- Removable jaw of a bar clamp, fitted to either end of the bar.
- Datum: lock pin axis (z), bar's centre, x toward the pad.
- Bar: 18 x 5 mm, corners rounded 1.5 mm. Lock pin: 6 mm, z -13.5 to 5.2.
- Spring pin in the bar, 4 x 8 mm, 19.5 mm from the axis, on either side.
- Pad face: x 39.5, centre y 64.5, toed in 0.75 degrees. Its channel, 3.3 mm behind the face, takes a plate 4.5 x 22.6 x 30.5 mm.
- Two discs, 33.3 mm across, slide 8 mm along z. The upper's skirt rests at z 13 and must stop at 5; the lower rests at -13.5.
- Between them run 5 mm legs at (0, ±12.2) and 4 mm rods at ±(4.5, 11.1).
- Locking feet need a ledge at z 5, at ±(11.1, -4.5).
- Button spring: 13 mm across, seated at z 4.2.
- Load: 900 N on the pad.
- 100,000 a year.

The pad's load tries to tip the jaw on the bar with 900 x 64.5 = 58,000 N mm. The slot's lands bed along the bar and press hardest at the mouths of the 44.4 mm block, so the two reactions act about 29.6 mm apart and are about 2,000 N each.

I mould it in PA6-GF30, parted in the bar's plane. Two slides meet in the middle of the slot, so it tapers from 0.6 mm of play at the mouths to 0.2 mm inside. Each mouth has a groove for the spring pin.

The arm is an I-section, 19 mm wide with a 3.6 mm web and two windows, which saves material near the neutral axis. Its end is the flange for the pad.

Round collars, 36.8 mm outside with a 34 mm bore, guide the discs. Across them a sleeve, 26 mm wide and 10 mm high, carries the bar. Its top is the stop and the ledge at z 5, notched for legs and rods. Below it a 13 mm guide, braced by a 2.6 mm rib, supports the lock pin down to z -13.5.

CAD program (CadQuery, mm):

```python
"""End jaw."""

import cadquery as cq
from math import cos, radians, sin, tan

DRAFT, CORE_DRAFT, EDGE_R = 1, 0.6, 0.6  # draft on outer faces; on cores, ribs and slides
BAR_W = 18
BAR_T = 5
BAR_R = 1.5
STOP_IN = 19.5
STOP_D = 4
STOP_L = 8
PAD_L = 36
PAD_Y = 64.5
PAD_WALL = 3.3
FLANGE_T = 4.5
FLANGE_HALF = 11.3
FLANGE_LOW = -16
FLANGE_TOP = 14.5
ARM_HALF, WEB_HALF = 9.5, 1.8
TOE, TOE_Y = 0.75, PAD_L / 2 - 1  # the pads meet at their tips first, and come parallel once the jaws have rocked back in their play
JAW_PAD, BLOCK_END, BLOCK_TOP = 39.5, 22.2, 18
JAW_PLAY, JAW_DRAFT = 0.6, 0.5  # at the slot's mouths; the draft leaves 0.2 in its middle, and its lands lie flat on the bar under load
BLOCK = [(-BLOCK_END, BLOCK_TOP, 1), (-BLOCK_END, -13, 1), (0, -25, 42), (BLOCK_END, -13, 1), (BLOCK_END, BLOCK_TOP, 1)]
JAW_ARM = [(-18.5, 20.5, 5), (-21.5, 16), (21.5, 16), (18.7, 20.5, 5), (20, 46, 22), (33, 56), (33, 76.7), (-18, 43.5, 38)]
JAW_POCKETS = [[(-15.3, 22, 2), (15.5, 22, 2), (17.3, 38, 3), (6.8, 55.8, 1.5), (-14.3, 42.2, 32)],
               [(9, 57.3, 1), (18.5, 41.5, 1.5), (23, 52, 14), (31.7, 59, 1), (31.7, 72.2, 1)]]
JAW_WINDOWS = [[(-9, 26.5, 2), (9, 26.5, 1.5), (11, 31.5, 2), (2.3, 45.5, 2), (-6.5, 38.5, 14)],
               [(16, 56, 1), (20.5, 50, 1), (27.5, 59, 1.5), (25.5, 62.5, 1.5)]]
COLLAR_D, COLLAR_Z, BORE_D, STOP_WAY_W, STOP_WAY_H = 36.8, 17, 34, 7.5, STOP_L + 0.7
STOP_WAY_END = STOP_D / 2 + 0.1 - STOP_IN  # pushed home on the stop pin, the jaw has its lock pin over the bar's hole
RELIEF_Y, RELIEF_HALF, RELIEF_R, RELIEF_END = 9.1, 3.5, 2.5, -15  # the slot's mouths are relieved on the bar's flat sides, to keep the block's walls thin
JAW_CORING = [(18.4, 11.6), (18.4, 14.8), (16, 16.2), (15.6, 19.7), (7, 19.7), (7, 17.8), (11.5, 15.5), (15.6, 11.6)]  # from below
CORE_PIN_AT, CORE_PIN_D, CORING_TOP = (17.4, -12.5), 2.6, 7
SLEEVE_W, SLEEVE_HALF, GUIDE_D, GUIDE_RIB_T, GUIDE_Z = 26, 5, 13, 2.6, -13.5
LEG_D = 5
FOOT_R = 12
FOOT_TURN = -22
ROD_D = 4
PIN_D = 6
BUTTON_SPRING, BUTTON_SPRING_Z = (0.8, 13, 2, 17, 12.8), 4.2


def rect(x0, x1, y0, y1, r=0):
    return [(x0, y0, r), (x1, y0, r), (x1, y1, r), (x0, y1, r)]


def placed(solid, z0, z1, edge):
    """A solid that stands on z = 0, put at z0 and pointing to z1; its edge there may be rounded."""
    feature = cq.Workplane(obj=solid)
    if edge:
        feature = feature.faces(">Z").edges().fillet(edge)
    if z1 < z0:
        feature = feature.mirror("XY")
    return feature.translate((0, 0, z0))


def prism(corners, z0, z1, angle=DRAFT, edge=0):
    """A wall, rib or pocket from its outline."""
    outline = cq.Face.makeFromWires(cq.Wire.makePolygon([cq.Vector(c[0], c[1], 0) for c in corners], close=True))
    for x, y, *radius in corners:
        if any(radius):
            corner = min(outline.Vertices(), key=lambda v: (v.Center() - cq.Vector(x, y, 0)).Length)
            outline = outline.fillet2D(radius[0], [corner])
    return placed(cq.Solid.extrudeLinear(outline, cq.Vector(0, 0, abs(z1 - z0)), angle), z0, z1, edge)


def post(d, z0, z1, at=(0, 0), angle=CORE_DRAFT, edge=0):
    """A round boss or a cored hole."""
    height = abs(z1 - z0)
    cone = cq.Solid.makeCone(d / 2, d / 2 - height * tan(radians(angle)), height, cq.Vector(at[0], at[1], 0))
    return placed(cone, z0, z1, edge)


def around(radius, turn, count=2):
    """Places evenly round the z axis."""
    return [(radius * cos(radians(turn + k * 360 / count)), radius * sin(radians(turn + k * 360 / count))) for k in range(count)]


def cells(spans, half, x0, x1, r=1, angle=CORE_DRAFT):
    """Hollows that a slide cores along x, each over a span of y."""
    hollows = cq.Workplane()
    for a, b in spans:
        # x to y, y to z, z to x
        hollows = hollows.add(prism(rect(a, b, -half, half, r), x0, x1, angle).rotate((0, 0, 0), (1, 1, 1), 120))
    return hollows


def bar_slot(play, x0, x1, angle=CORE_DRAFT):
    return cells([(-(BAR_W + play) / 2, (BAR_W + play) / 2)], (BAR_T + play) / 2, x0, x1, BAR_R + play / 2, angle)


def pad_place(feature, face, way):
    """Puts a feature at the middle of a pad's face, toed in about its tip at x = face."""
    return (
        feature.translate((0, -TOE_Y, 0))
        .rotate((0, 0, 0), (0, 0, 1), way * TOE)
        .translate((face, PAD_Y + TOE_Y, 0))
    )


def arm(outline, pockets, windows, face, way):
    """The upper half of an I-section jaw arm, with a tapered flange for the pad whose face is at x = face."""
    front, back = way * PAD_WALL, way * (PAD_WALL + FLANGE_T)
    lean = way * (FLANGE_TOP - FLANGE_LOW) * tan(radians(CORE_DRAFT))
    flange = [(front, FLANGE_LOW), (back + lean, FLANGE_LOW), (back - lean, FLANGE_TOP), (front + lean, FLANGE_TOP)]
    half = prism(outline, 0, ARM_HALF, edge=EDGE_R)
    for p in pockets:
        half = half.cut(prism(p, ARM_HALF + 0.5, WEB_HALF, edge=EDGE_R))
    for w in windows:
        half = half.cut(prism(w, WEB_HALF + 0.5, -0.5, 3 * DRAFT))
    return half.union(pad_place(prism([(x, y, EDGE_R) for x, y in flange], 0, FLANGE_HALF, CORE_DRAFT), face, way))


def jaw_slots():
    """The front and the rear half of the bar's slot. Grooves in each mouth take a stop pin: the rear when clamping, the front when spreading."""
    end = BLOCK_END + 0.5
    front = bar_slot(JAW_PLAY, -end, 0, JAW_DRAFT).union(cells([(-RELIEF_Y, RELIEF_Y)], RELIEF_HALF, -end, RELIEF_END, RELIEF_R))
    front = front.union(cells([(-STOP_WAY_W / 2, STOP_WAY_W / 2)], STOP_WAY_H / 2, -end, STOP_WAY_END, 1.5))
    return front.mirror("YZ", union=True)


notch = prism(
    rect(-LEG_D / 2 - 0.4, around(FOOT_R, FOOT_TURN + 90)[0][0] + ROD_D / 2 + 0.4, BAR_W / 2 - 1, BORE_D / 2 - 1.8, 2),
    SLEEVE_HALF + 1,
    -0.5,
)
bore = (  # a sleeve carries the bar across it, notched for the button's legs and the plate's rods
    post(BORE_D, COLLAR_Z + 1, -0.5)
    .cut(prism(rect(-BORE_D, BORE_D, -SLEEVE_W / 2, SLEEVE_W / 2), -1, SLEEVE_HALF))
    .union(notch)
    .union(notch.rotate((0, 0, 0), (0, 0, 1), 180))
)
coring = (
    prism([(x, y, EDGE_R) for x, y in JAW_CORING], -ARM_HALF - 1, CORING_TOP, CORE_DRAFT)
    .union(post(CORE_PIN_D, -ARM_HALF - 1, CORING_TOP, CORE_PIN_AT))
    .mirror("YZ", union=True)
)
jaw = (
    prism(BLOCK, 0, ARM_HALF, edge=EDGE_R)
    .union(post(COLLAR_D, 0, COLLAR_Z, angle=DRAFT, edge=0.4))
    .union(arm(JAW_ARM, JAW_POCKETS, JAW_WINDOWS, JAW_PAD, -1))
    .cut(bore)
    .mirror("XY", union=True)
    .union(post(GUIDE_D, 1 - SLEEVE_HALF, GUIDE_Z))  # guides the lock pin and takes its load
    .union(prism(rect(-BORE_D / 2 - 0.5, BORE_D / 2 + 0.5, -GUIDE_RIB_T / 2, GUIDE_RIB_T / 2), 1 - SLEEVE_HALF, GUIDE_Z + 0.5))
    .cut(post(BUTTON_SPRING[1] + 0.6, SLEEVE_HALF + 1, BUTTON_SPRING_Z))  # the spring's seat
    .union(post(BUTTON_SPRING[1] - 2.2, BUTTON_SPRING_Z - 0.5, SLEEVE_HALF + 0.5))  # centres the spring and takes the pin's tip
    .cut(jaw_slots())
    .cut(post(PIN_D + 0.45, GUIDE_Z - 0.5, -1))
    .cut(post(PIN_D + 0.3, SLEEVE_HALF + 1, 1))
    .cut(coring)
)

result = jaw
```
